A monitor of 3.2 kg turns and leans on this joint piece. Take the pan axis at the piece's mid-height as datum, y to the rear.

- Pan: an upright M12 bolt, ±20°. The arm below carries an 8 mm pin, 19 mm behind the axis at mid-travel. The pin stands 8 mm out of the arm, and a 2.5 mm washer lies between arm and knuckle.
- Tilt: a crosswise M10 bolt, 39 mm ahead of the pan axis. The monitor's bracket has ears 49 mm apart, with a 2.5 mm friction washer inside each. Its plate runs 23 mm ahead of the tilt axis.
- Two 5 mm spring pins, 19 mm behind the tilt axis, stop the tilt. Each enters from its side by 14.5 mm.
- Clamping: 840 N on the pan bolt, 1050 N on the tilt bolt.
- A 60 N push may come 160 mm above the tilt axis.
- Sixty a year, indoors.

Two crossed bores with flat friction faces make this a milled block; at 60 a year 6061-T6 flat bar serves, tumbled and anodised.

The width is 49 − 2 × 2.5 = 44 mm, so the washers fill the gap. A height of 30 mm leaves 10 mm of metal round the 10.1 mm tilt bore. The nose is rounded about that bore and stays some 8 mm clear of the bracket's plate as it leans.

The pan stop is a curved groove in the underside, 9.5 mm wide and 6.5 mm deep. The pin reaches 5.5 mm into it, so it never touches the roof, and the groove's ends meet it at 20° either way. The tail runs 28 mm behind the pan axis, which leaves 4 mm of wall outside the groove. One 5 mm cross hole takes both spring pins.

The model, in CadQuery:

```python
"""Knuckle. It pans about its own z."""

import math
import cadquery as cq

PAN_RANGE = 20
TILT_AHEAD = 39
TILT_BORE = 10.1
TILT_STOP_R = 19
PAN_BORE = 12.1
PAN_STOP_R = 19
KNUCKLE_W, KNUCKLE_H, KNUCKLE_TAIL, PAN_PIN, PAN_GROOVE = 44, 30, 28, 8, (9.5, 6.5)
SPRING_PIN_D = 5  # nominal diameter: that of the drilled hole


def polar(radius, angle):
    return radius * math.cos(math.radians(angle)), radius * math.sin(math.radians(angle))


def curved_slot(plane, radius, start, end, width, pin):
    """A slot in which a pin on that radius turns from one angle to the other, and meets its ends there."""
    play = math.degrees((width - pin) / 2 / radius)
    start, end = start + play, end - play
    middle = (start + end) / 2
    inner, outer = radius - width / 2, radius + width / 2
    return (
        plane.moveTo(*polar(outer, start))
        .threePointArc(polar(outer, middle), polar(outer, end))
        .tangentArcPoint(polar(inner, end), relative=False)
        .threePointArc(polar(inner, middle), polar(inner, start))
        .tangentArcPoint(polar(outer, start), relative=False)
        .close()
    )


half = KNUCKLE_H / 2
length = KNUCKLE_TAIL + TILT_AHEAD + half

knuckle = (
    cq.Workplane("XY")
    .box(KNUCKLE_W, length, KNUCKLE_H)
    .translate((0, KNUCKLE_TAIL - length / 2, 0))
    .edges("|X and <Y")
    .fillet(half - 1)
    .edges("|X and >Y and >Z")
    .fillet(4)
)

tilt_holes = (
    cq.Workplane("YZ")
    .pushPoints([(-TILT_AHEAD, 0)])
    .circle(TILT_BORE / 2)
    .extrude(KNUCKLE_W, both=True)
    .pushPoints([(TILT_STOP_R - TILT_AHEAD, 0)])
    .circle(SPRING_PIN_D / 2)
    .extrude(KNUCKLE_W, both=True)
)
pan_hole = cq.Workplane("XY").circle(PAN_BORE / 2).extrude(KNUCKLE_H, both=True)
pan_groove = curved_slot(
    cq.Workplane("XY", origin=(0, 0, -half)),
    PAN_STOP_R, 90 - PAN_RANGE, 90 + PAN_RANGE, PAN_GROOVE[0], PAN_PIN,
).extrude(PAN_GROOVE[1])

result = knuckle.cut(tilt_holes).cut(pan_hole).cut(pan_groove)
```
